In the slipping brake of a robot joint, a wave spring of 57 N presses a friction lining of 28 × 36 mm. A part is needed on each side of the spring, so that the spring itself never rubs or turns against its neighbours. The parts slide along a 27.9 mm sleeve with two flats 26.4 mm apart and must turn with it, passing on up to 0.32 Nm. Each has 1 mm of length in the stack. Two joints with two parts each make 8,000 a year; they run dry.

Two flats on the sleeve can drive a plate through its own hole, with no key or pin. The hole is a 28.2 mm circle cut off by two straight sides 26.6 mm apart. That leaves 0.2 mm across the flats, so the plate slides freely under the spring.

The torque bears near the ends of the flats, about 9 mm apart: 0.32 / 0.009 = 36 N on an edge 1 mm thick. Soft steel could wear a notch there and then stick, so I take spring steel.

The outside is 36 mm, the same as the lining. The plate spreads the spring's few crests over the whole lining, at 57 / 402 = 0.14 MPa on average. It is a flat blank with no bends, so a laser cuts hole and rim from 1 mm sheet. Both faces are alike, and the same piece fits on either side of the spring.

CAD program (FreeCAD, mm):

```python
"""Large pressure plate."""

import FreeCAD as App
import Part
from FreeCAD import Vector

PRESSURE_T, PRESSURE_PLAY = 1, 0.2
HUB_FLAT = 0.8

sleeve_d = 28
washer_d = sleeve_d + 8
hub_af = sleeve_d - 2 * HUB_FLAT

plate = Part.makeCylinder(washer_d / 2, PRESSURE_T)

bore = Part.makeCylinder((sleeve_d + PRESSURE_PLAY) / 2, PRESSURE_T)
width = hub_af + PRESSURE_PLAY
flats = Part.makeBox(washer_d, width, PRESSURE_T, Vector(-washer_d / 2, -width / 2, 0))
plate = plate.cut(bore.common(flats))

result = plate
Part.show(result)
```
